This part stands inside a pleated filter pack, holds the two end pieces apart and lets gas and oil through to the middle.

Heights are from its lower end. The end pieces have flat floors at 0 and 312 mm. From each floor rises a round boss of 208 mm, 7 mm high below and 15 mm above, with R0.5 at its foot. Epoxy fills the space round the boss to 6.5 mm from each floor. The pack slides on from one end and its roots rest on a 215 mm diameter.

It carries 26.1 kN lengthwise, and 4.1 bar inward through the pleat roots. Gas flows inward at 900 m³/h. Oil gathers on the lower resin and must run off inward, over the boss. Hot mineral oil, alkaline washing, 200 °C at most. We make 300 a year in a sheet-metal shop.

A tube that is both strut and sieve suits perforated sheet: 304L, 2.5 mm thick, turret-punched flat, rolled, seam-welded and faced to 312 mm.

The bore comes to 210 mm, which leaves 1 mm a side round the bosses for a tube that isn't quite round.

There are 18 staggered rows of 35 holes, 12 mm each, 34% open. Across one row 619 mm² of metal remains, so 26.1 kN gives 42 MPa. The weakest lengthwise line crosses every row and leaves 437 mm²: 0.41 × 107.5 × 312/437 = 31 MPa.

The end rows are centred 10 mm from the ends, so their holes start at 4 mm and dip 2.5 mm into the resin. The resin keys there, and oil on its surface finds an open way inward. The upper boss covers most of the top row, which costs little flow.

Hole centres stay at least 0.75 of a pitch from the seam, to leave plain metal for the weld. A 1 mm chamfer outside each end leads the pack on.

CAD program (CadQuery, mm):

```python
"""Core."""

import cadquery as cq

PACK_L = 310
CORE_D, CORE_T = 215, 2.5  # rolled and seam-welded
HOLE_D, HOLES_ROUND, ROWS = 12, 36, 18  # staggered, a third open
FIRST_ROW = 10  # the end rows dip into the potting, which keys them and lets oil run off, down to the boss's top
SEAM_MARGIN = 0.75  # hole pitches from the welded seam to the first hole
LEAD_IN = 1  # chamfer outside the core's ends
END_FLOAT = 1  # the core stands on the end pieces' floors; the pleats end short of them, in the resin
CORE_L = PACK_L + 2 * END_FLOAT
ROW_PITCH = (CORE_L - 2 * FIRST_ROW) / (ROWS - 1)


def make_core():
    holes = [cq.Location((0, 0, 0), (0, 0, 1), -(k + SEAM_MARGIN + row % 2 / 2) * 360 / HOLES_ROUND)
             * cq.Location((CORE_D / 2, 0, FIRST_ROW + row * ROW_PITCH), (0, 1, 0), -90)
             for row in range(ROWS) for k in range(HOLES_ROUND - 1)]
    r = CORE_D / 2
    core = (
        cq.Workplane("XZ")
        .polyline([
            (r - CORE_T, 0),
            (r - LEAD_IN, 0),
            (r, LEAD_IN),
            (r, CORE_L - LEAD_IN),
            (r - LEAD_IN, CORE_L),
            (r - CORE_T, CORE_L),
        ])
        .close()
        .revolve(360, (0, 0, 0), (0, 1, 0))
    )
    drill = cq.Workplane("XY").circle(HOLE_D / 2).extrude(2 * CORE_T).val()
    return core.cut(cq.Compound.makeCompound([drill.moved(hole) for hole in holes]))


result = make_core()
```
